A small floor toy rolls on two wheels pressed onto one common shaft, which is this part. Distances are from the middle of the shaft.
- Wheels: plastic, bore 1.98 mm, hubs from 5.8 to 10.0 mm on both sides, tyres centred at 7.7 mm. The hubs need a positive stop at 5.8 mm.
- Drive gear: plastic, bore 2.98 mm, pressed on over one end to lie between 2.6 and 5.8 mm. Its press fit must not be spoilt on the way.
- Bearings: plain plastic, 2.15 mm bore, from 10.2 to 11.5 mm on both sides.
- Load: 27 N on each wheel when a cat leans on the toy; 60 mN m from the gear at stall.
- 187 rpm, greased, indoors.
- 100,000 a year, cheaply.

Two diameters answer most of this. The middle is 3 mm thick and 11.6 mm long, and the ends are 2 mm. The steps at 5.8 mm stop the wheels, so pressing them home sets the track. The drive gear's larger bore slides over a thin end without touching the wheel's seat, and grips only on the thick part.

Bending is worst in the thin section between tyre and step. Each bearing's middle is 3.15 mm outside the tyre's, so the moment is 27 × 3.15 = 85 N mm. A 2 mm round has a section modulus of 0.785 mm³, which gives 108 MPa. In the grooves of the wheels' knurls 1.85 mm is left, with 0.622 mm³, which gives 137 MPa. Plain low-carbon steel carries that easily.

The 60 mN m at stall is too much for smooth seats. The press fits are only 0.02 mm tight, which is about as much as a moulded bore varies, and plastic relaxes, so a bore at its largest would hold none of it, and wheels and gear could slip. The shaft therefore has straight knurls rolled on both sides of the middle: from 6.3 to 9.5 mm, raised to 2.1 mm across, with 20 ridges, for the wheels, and from 3.1 to 5.3 mm, raised to 3.1 mm across, with 30 ridges, for the gear, which can go on over either end. The gear's bore still clears the wheels' knurls.

The ridges bite 0.06 mm into the bores. If one wheel takes the whole stall torque, its ridges press with 60 N on 20 × 3.2 × 0.06 = 3.8 mm², which is 16 MPa. The gear's press with 40 N on 30 × 2.2 × 0.06 = 4.0 mm², which is 10 MPa. Even ABS yields only at about 40 MPa.

At this volume the ends are formed cold from wire and the knurls rolled, which is quick and wastes no metal. The shaft is 23.8 mm long, 0.4 mm past each bearing, and its ends are chamfered by 0.2 mm to start in the bores.

The model, in FreeCAD:

```python
"""Axle, along z from one end at z = 0; its middle is at z = 11.9. Thick in the middle: the wheels stop on its shoulders, and the drive gear passes over their knurls untouched."""

import FreeCAD as App
import Part
from FreeCAD import Vector

RIB = 1.5
GAP = 0.3
MITRE_BACK = 5.8
SHAFT_D = 2
AXLE_D = 3
CHEEK_Y = 10.1
AXLE_L = 2 * (CHEEK_Y + RIB + GAP)
KNURL_RISE, KNURL_SINK = 0.05, 0.075  # rolling raises the ridges, and sinks the grooves between them
KNURLS = ((SHAFT_D, 6.3, 9.5, 20), (AXLE_D, 3.1, 5.3, 30))  # diameter, start and end from the middle, ridges: for the wheels and the gear


def shaft(length):
    pin = Part.makeCylinder(SHAFT_D / 2, length)
    return pin.makeChamfer(0.2, [e for e in pin.Edges if isinstance(e.Curve, Part.Circle)])


middle = Part.makeCylinder(AXLE_D / 2, 2 * MITRE_BACK, Vector(0, 0, AXLE_L / 2 - MITRE_BACK))
groove = KNURL_RISE + KNURL_SINK + 0.02  # cut from a little outside the ridges
bands = []
grooves = []
for d, start, end, ridges in KNURLS:
    for z in (AXLE_L / 2 - end, AXLE_L / 2 + start):
        band = Part.makeCylinder(d / 2 + KNURL_RISE, end - start, Vector(0, 0, z))
        band.rotate(Vector(0, 0, 0), Vector(0, 0, 1), 180 / ridges)  # its seam falls in a groove
        bands.append(band)
        r = d / 2 - KNURL_SINK
        profile = Part.makePolygon([
            Vector(r, 0, z),
            Vector(r + groove, -groove, z),
            Vector(r + groove, groove, z),
            Vector(r, 0, z),
        ])
        cutter = Part.Face(profile).extrude(Vector(0, 0, end - start))
        for i in range(ridges):
            grooves.append(cutter.rotated(Vector(0, 0, 0), Vector(0, 0, 1), (i + 0.5) * 360 / ridges))

axle = shaft(AXLE_L).multiFuse([middle] + bands)
axle = axle.cut(grooves)

result = axle
Part.show(result)
```
